- A thin steel strip, 48 mm wide and 0.15 mm thick, covers the top of a linear rail. This part holds one end of it down.
- 2,000 a year, two per rail.
- Beneath the strip, from the rail's end: an end block with two M3 threads, 32 mm apart across the rail and 6 mm in.
- The strip has 5 mm holes there, so that its slack can be set before tightening. The part must cover them.
- An upright plate stands at the rail's end, at 0 mm.
- With the carriage on its stop, the strip starts to rise 12.8 mm from the end. It must be free from there on.
- Load: the drag of the carriage's felts on the strip. Workshop dust, and hands that leave sweat on bare metal.

The strip would tear or crease if two screw heads alone held its large holes, so a bar spreads the grip over the full 48 mm.

Its length along the rail follows from the two limits. Centred on screws 6 mm from the end, a 10 mm bar runs from 1 to 11 mm. That is 1 mm clear of the upright plate and 1.8 mm short of where the strip begins to rise.

The bar is 1.5 mm thick, ten times the strip. The two 3.4 mm holes suit M3 screws and leave metal all round the strip's 5 mm holes.

It is laser cut from 304 sheet, which needs no tool and no coating against sweat. Corners have a 2 mm radius, and tumbling takes off the burr that could scratch the strip.

The model, in CadQuery:

```python
"""Strip clamp.

x runs along the rail, z up from the strip. The origin is midway between the screws, 6 mm in from the rail's end.
"""

import cadquery as cq

CLEARANCE = {3: 3.4, 4: 4.5}
STRIP_W = 48
CLAMP_L, CLAMP_T, CLAMP_R, CLAMP_SCREW_Y = 10, 1.5, 2, 16

CLAMP_HOLES = [(0, side * CLAMP_SCREW_Y) for side in (-1, 1)]

result = (
    cq.Workplane("XY")
    .box(CLAMP_L, STRIP_W, CLAMP_T, centered=(True, True, False))
    .edges("|Z")
    .fillet(CLAMP_R)
    .faces(">Z")
    .workplane(origin=(0, 0, CLAMP_T))
    .pushPoints(CLAMP_HOLES)
    .hole(CLEARANCE[3])
)
```
